A gripper has to be fixed to a robot arm's standard tool face, and its cable brought in from the side. The tool face is 63 mm across, with a 31.5 mm recess 6 mm deep, four M6 threads on a 50 mm circle at 45° to the x axis, and a 6 mm dowel at x = 25 that stands 6 mm proud; the gripper's foot is 75 mm wide and brings four M4 screws at x = ±8, y = ±26 that reach 10 mm beyond it, and needs two 3 mm dowels at x = 0, y = ±26. The 5 mm cable comes from −x through an M8 x 1 gland and must reach the middle of the foot, a knock at the gripper's tips puts 45 Nm on the joint, and 50 are needed a year.

The two screw patterns can't share one plane, so a disc goes between them: 75 mm across like the gripper's foot, and 14 mm thick. The gland sets the thickness, since its 8 mm thread at mid-height leaves 3 mm of metal on each side.

A spigot of 31.46 mm, 3 mm long, centres the disc in the tool's recess. The M6 heads sink 7 mm, so the gripper sits flat over them, and 7 mm stays under the heads. With the disc tilting on the tool face's rim, 45 Nm pulls the worst M6 screw with about 0.4 kN, which is little for it.

A 34 mm pocket, 11 mm deep, opens toward the gripper. The gland's hole breaks into it, and there the cable turns upward.

6061 is strong enough and light at the end of the arm. The disc is turned, then drilled and tapped on the mill, and anodised black.

The model, in build123d:

```python
"""Coupling."""

import math
from build123d import *

LEAD_IN = 0.5
SLIP = 0.04  # off the spigot
CLEAR = {2: 2.4, 2.5: 2.9, 3: 3.4, 4: 4.5, 5: 5.5, 6: 6.6, 8: 9, 10: 11}
TOOL_CIRCLE = 50
TOOL_RECESS = 31.5
COUPLING_D, COUPLING_H, GLAND_Z = 75, 14, 7
CASE_SCREW = (8, 26)
PIVOT_PLAY = 0.03
CASE_DOWEL = (3, 8)
DOWN = (Align.CENTER, Align.CENTER, Align.MAX)
CUT = Mode.SUBTRACT
EDGE = -LEAD_IN  # as a corner of an outline: a lead-in chamfer
BOTH = (1, -1)


def tan(degrees):
    return math.tan(math.radians(degrees))


def corners(x, y):
    return [(x, y), (-x, y), (-x, -y), (x, -y)]


def ring_of(screws, z=0):
    """The places of a ring of screws, half a step off the x axis."""
    count, circle = screws[2:]
    return [Rot(0, 0, (k + 0.5) * 360 / count) * Pos(circle / 2, 0, z) for k in range(count)]


def outline(points):
    """A face from its corners. A third number rounds the corner, or chamfers it if it is negative."""
    runs = []
    for before, here, after in zip([points[-1], *points[:-1]], points, [*points[1:], points[0]]):
        p, size = Vector(*here[:2]), here[2] if len(here) > 2 else 0
        a, b = (Vector(*before[:2]) - p).normalized(), (Vector(*after[:2]) - p).normalized()
        half = math.radians(a.get_angle(b)) / 2
        back = size / math.tan(half) if size > 0 else -size
        middle = [p + (a + b).normalized() * (size / math.sin(half) - size)] if size > 0 else []
        runs.append([p + a * back, *middle, p + b * back] if size else [p])
    edges = []
    for run, following in zip(runs, [*runs[1:], runs[0]]):
        if len(run) > 1:
            edges.append(Edge.make_three_point_arc(*run) if len(run) == 3 else Edge.make_line(*run))
        if (following[0] - run[-1]).length > 1e-6:
            edges.append(Edge.make_line(run[-1], following[0]))
    face = Face(Wire(edges))
    return face if face.normal_at().Z > 0 else -face


def half_section(*points):
    """The sketch of a turned piece from (diameter, z) corners."""
    return Plane.XZ * outline([(p[0] / 2, *p[1:]) for p in points])


def drill(places, d, depth):
    with Locations(*places):
        Cylinder(d / 2, depth, align=DOWN, mode=CUT)


def blind(places, d, depth):
    """A hole that ends in the drill's point."""
    with Locations(*places):
        add(Solid.revolve(half_section((0, 0), (d, 0), (d, -depth), (0, -depth - d / 2 / tan(70))), 360, Axis.Z), mode=CUT)


def ream(places, d, depth):
    """A blind dowel hole."""
    blind(places, d - 0.2, depth + 1)
    drill(places, d, depth)


def at_height(points, z):
    return [Pos(x, y, z) for x, y in points]


TOOL_SCREWS = (6, 16, 4, TOOL_CIRCLE)


def coupling_dowels():
    return [Pos(0, side * CASE_SCREW[1], COUPLING_H) for side in BOTH]


GRIPPER_GLAND = Pos(-COUPLING_D / 2, 0, GLAND_Z) * Rot(0, -90, 0)

pilot = TOOL_RECESS - SLIP
with BuildPart() as part:
    revolve(half_section((0, -3), (pilot, -3, EDGE), (pilot, 0), (COUPLING_D, 0, EDGE), (COUPLING_D, COUPLING_H, EDGE), (34, COUPLING_H), (34, 3), (0, 3)), Axis.Z)
    drill(ring_of(TOOL_SCREWS, COUPLING_H), 11, 7)
    drill(ring_of(TOOL_SCREWS, COUPLING_H), CLEAR[6], COUPLING_H)
    drill([Pos(TOOL_CIRCLE / 2, 0, COUPLING_H)], 6 + PIVOT_PLAY, COUPLING_H)
    drill(at_height(corners(*CASE_SCREW), COUPLING_H), 4, COUPLING_H)
    ream(coupling_dowels(), CASE_DOWEL[0], CASE_DOWEL[1] / 2)
    drill([GRIPPER_GLAND], 7, 23)
    drill([GRIPPER_GLAND], 8, 9)  # M8 x 1

result = part.part
```
